A round delivery robot, 480 mm across, needs a band between its lower skirts and its collar that also roofs the front slot of a lidar. From the floor under the base's middle, ahead being −y: it hangs from a deck with its underside at 262 mm and screw holes at radius 220, straight to both sides, 40 degrees each side of ahead and 30 degrees each side of the rear. The skirts are 3 mm thick and end at 247 mm at the rim, an edge that falls 2 degrees toward the middle, to 244.6 mm at their front wall; they may shift 1 mm. Their front wall curves back to y −172, radius 277 mm. The collar starts at 294 mm, with an inner radius of 239 mm. The lidar's round window, 54 mm across, hangs down through the roof at y −188, its 64 mm wide body behind it. An ultrasonic unit with a 45 × 20 mm round-ended body looks ahead at 270 mm. Two sensors at x ±68, y −193, 254 mm up look forward, 35 degrees down. 1,200 a year; splashes.

The band, the slot's roof and the screw bosses are one ABS moulding with 3 mm walls, since separate pieces would put seams above the lidar.

The underside starts at 248.5 mm at the rim, 1.5 mm above the skirts, so 1 mm of shift never makes them rub. Behind that gap an apron, 2 mm thick and 6 mm deep, hangs inside the skirts and laps them by 2 mm at the front wall and 4.5 mm at the rim. A splash finds no straight way in through the gap, save at the lidar, where the apron is cut away 66 mm wide for its body. The slit round the lidar, 1 mm wide but over 9 mm on each side of its window's back, and the sensors' windows also stay open to what splashes up in the slot. What lands on the roof from there runs inward, down its 2 degrees, and would drip into the base from a plain back edge. So a kerb, at least 3 mm high, runs along this edge, and from it forward to the outer wall on each side of the lidar. If it ended at the lidar's cut, the water would run round its end and down the slit. Instead it leaves by a 6 mm drain in the low corner on each side, 2 mm ahead of the skirts' front wall, so that it drips into the slot even after 1 mm of shift. The lidar's cut itself stays open: what splashes up there can still reach the base, so the part does not keep every splash out. At the top, a 6 mm lip enters the collar with 0.3 mm of play and lines the two up.

The roof fills only the front crescent; behind the skirts' wall it is left open. It has a hole for the lidar and two windows of 16 × 32 mm for the downward sensors, longer fore and aft because their beams leave at a slant.

Six bosses rise to the deck, with 3.1 mm pilot holes for tapping screws. The tool opens upward and downward; only the 45.4 × 20.4 mm window for the ultrasonic unit needs a slide. The apron's inner face leans 1 degree inward going down, which frees the upper half. Under the four shelves that carry the side and rear bosses, though, only the lower half reaches this face, and the same lean would catch it by 0.1 mm. So there the face leans 1 degree outward, which leaves the apron 1.8 mm thick at its lower edge.

The part in build123d (millimetres):

```python
"""Upper ring."""

import math
from build123d import *

WALL = 3
DRAFT = math.tan(math.radians(1))
SKIRT_R = 240
SLOT_ROOF = 248.5
RING_GAP, RING_APRON = 1.5, 6  # the skirts hang on the floor plate and the ring on the deck; they lap with this play
ROOF_FALL = math.tan(math.radians(2))
SLOT_WALL_Y, SLOT_WALL_R = -172, 277
SLOT_CENTRE = SLOT_WALL_Y + SLOT_WALL_R
POD_BODY = (45, 20)
POD_Z = 270
COLLAR_Z = 294
RING_BOSS_R, RING_BOSS_ANGLES = 220, (0, 60, 120, 180, 230, 310)
DECK_Z = 262
LIDAR_Y = -188
LIDAR_W = 64
LIDAR_WINDOW = (49, 54)
CLIFF_X = 68
CLIFF_Y = -188
CLIFF_WINDOW = (16, 32)
CLIFF_WINDOW_Y = CLIFF_Y - 14
KERB_X, KERB_T, KERB_TOP = 34, 1.8, 254.5  # at least 3 above the roof
DRAIN, DRAIN_D = (41, -174), 6  # in the roof's low corners, ahead of the skirts' wall
DOWN = (Align.CENTER, Align.CENTER, Align.MAX)
SIDES = (-1, 1)


def level(z):
    return Plane.XY.offset(z)


def facing(y):
    """The upright plane at y, with x to the right, z up and its normal forward."""
    return Plane.XZ.offset(-y)


def pair(x, *ys):
    return [(s * x, y) for y in ys for s in SIDES]


def polar(r, angles, start=0):
    return [(r * math.cos(math.radians(start + a)), r * math.sin(math.radians(start + a))) for a in angles]


def studs(plane, points, d, high, draft=DRAFT, mode=Mode.ADD):
    """Drafted bosses or cores that end at the plane with diameter d, and reach down from it."""
    with Locations(plane), Locations(*points):
        Cone(d / 2 + high * draft, d / 2, high, align=DOWN, mode=mode)


def pilots(plane, points, d, deep):
    studs(plane, points, d, deep, -0.55 * DRAFT, Mode.SUBTRACT)


def outline(points, plane=Plane.XY):
    return plane * Face(Wire.make_polygon(points))


def turned(points, mode=Mode.ADD):
    """A body round z, from (radius, z)."""
    return revolve(outline(points, Plane.XZ), Axis.Z, mode=mode)


def roof(r):
    return SLOT_ROOF - (SKIRT_R - r) * ROOF_FALL


def behind_slot(z0, z1, inset, taper=0):
    """The part of the base's plan that lies behind the lidar slot's wall."""
    with BuildPart() as plan:
        with BuildSketch(level(z0)):
            Circle(SKIRT_R - inset)
            with Locations((0, SLOT_CENTRE)):
                Circle(SLOT_WALL_R - inset, mode=Mode.INTERSECT)
        extrude(amount=z1 - z0, taper=taper)
    return plan.part


RING_IN, RING_FOOT, RING_LIP, POD_WINDOW = SKIRT_R - WALL, SKIRT_R - 0.6, 6, (POD_BODY[0] + 0.4, POD_BODY[1] + 0.4)

def roof_kerb():
    """Along the roof's back edge and on both sides of the lidar, it leads water to the drains."""
    edge, slim = SLOT_WALL_R - WALL - RING_GAP - 2, (KERB_TOP - SLOT_ROOF) * DRAFT
    with BuildPart() as back:
        turned([(edge - 0.4, SLOT_ROOF), (edge + KERB_T, SLOT_ROOF), (edge + KERB_T - slim, KERB_TOP), (edge - 0.4 + slim, KERB_TOP)])
    side = [(KERB_X, SLOT_ROOF), (KERB_X + KERB_T, SLOT_ROOF), (KERB_X + KERB_T - slim, KERB_TOP), (KERB_X + slim, KERB_TOP)]
    with BuildPart() as kerb:
        add(Pos(0, SLOT_CENTRE) * back.part)
        for s in SIDES:
            extrude(outline([(s * x, z) for x, z in side], facing(SLOT_WALL_Y + 7.5)), 80, dir=(0, -1, 0))
        Cylinder(RING_IN + 1, 600, mode=Mode.INTERSECT)
    return kerb.part


def boss_shelf(a):
    """Plan of the shelf for a boss behind the slot."""
    return outline([(RING_BOSS_R - 8, -7), (RING_IN - 1, -12), (RING_IN - 1, 12), (RING_BOSS_R - 8, 7)], level(SLOT_ROOF).rotated((0, 0, a)))


def under_shelves():
    """Only the tool's lower half reaches the apron's inner face here, so the face leans outward going down."""
    r, deep = SKIRT_R - WALL - RING_GAP - 2, RING_APRON + 1
    with BuildPart() as room:
        for a in RING_BOSS_ANGLES[:4]:
            extrude(boss_shelf(a), deep, dir=(0, 0, -1))
        with Locations((0, 0, SLOT_ROOF)):
            Cone(r + deep * DRAFT, r, deep, align=DOWN, mode=Mode.INTERSECT)
    return room.part


low, top = RING_FOOT, COLLAR_Z + RING_LIP
with BuildPart() as ring:
    turned([(150, roof(150)), (low, roof(low)), (SKIRT_R, COLLAR_Z), (RING_IN + 1.7, COLLAR_Z), (RING_IN + 1.4, top), (RING_IN, top),
            (low - WALL, roof(low) + WALL), (150, roof(150) + WALL)])
    add(behind_slot(SLOT_ROOF, SLOT_ROOF - RING_APRON, WALL + RING_GAP, 1))  # apron inside the skirts
    add(roof_kerb())
    add(behind_slot(SLOT_ROOF + 7, SLOT_ROOF - RING_APRON - 1, WALL + RING_GAP + 2, 1), mode=Mode.SUBTRACT)
    add(under_shelves(), mode=Mode.SUBTRACT)
    with BuildSketch(level(SLOT_ROOF)):
        with Locations((0, LIDAR_Y)):
            Circle(LIDAR_WINDOW[1] / 2 + 1)
        with Locations((0, SLOT_WALL_Y + 10)):
            Rectangle(LIDAR_W + 2, 26)
        with Locations(*pair(CLIFF_X, CLIFF_WINDOW_Y)):  # the cliff sensors look down through the slot
            RectangleRounded(*CLIFF_WINDOW, 4)
        with Locations(*pair(*DRAIN)):
            Circle(DRAIN_D / 2)
    extrude(amount=RING_APRON + 1, both=True, mode=Mode.SUBTRACT)
    for a in RING_BOSS_ANGLES[:4]:  # shelves for the bosses behind the slot
        extrude(boss_shelf(a), 2.8, dir=(0, 0, 1))
    bosses = polar(RING_BOSS_R, RING_BOSS_ANGLES)
    studs(level(DECK_Z), bosses, 7.8, DECK_Z - SLOT_ROOF - 1)
    pilots(level(DECK_Z), bosses, 3.1, 11)
    with BuildSketch(facing(-230)):
        with Locations((0, POD_Z)):
            SlotOverall(*POD_WINDOW)
    extrude(amount=15, mode=Mode.SUBTRACT)

result = ring.part
```
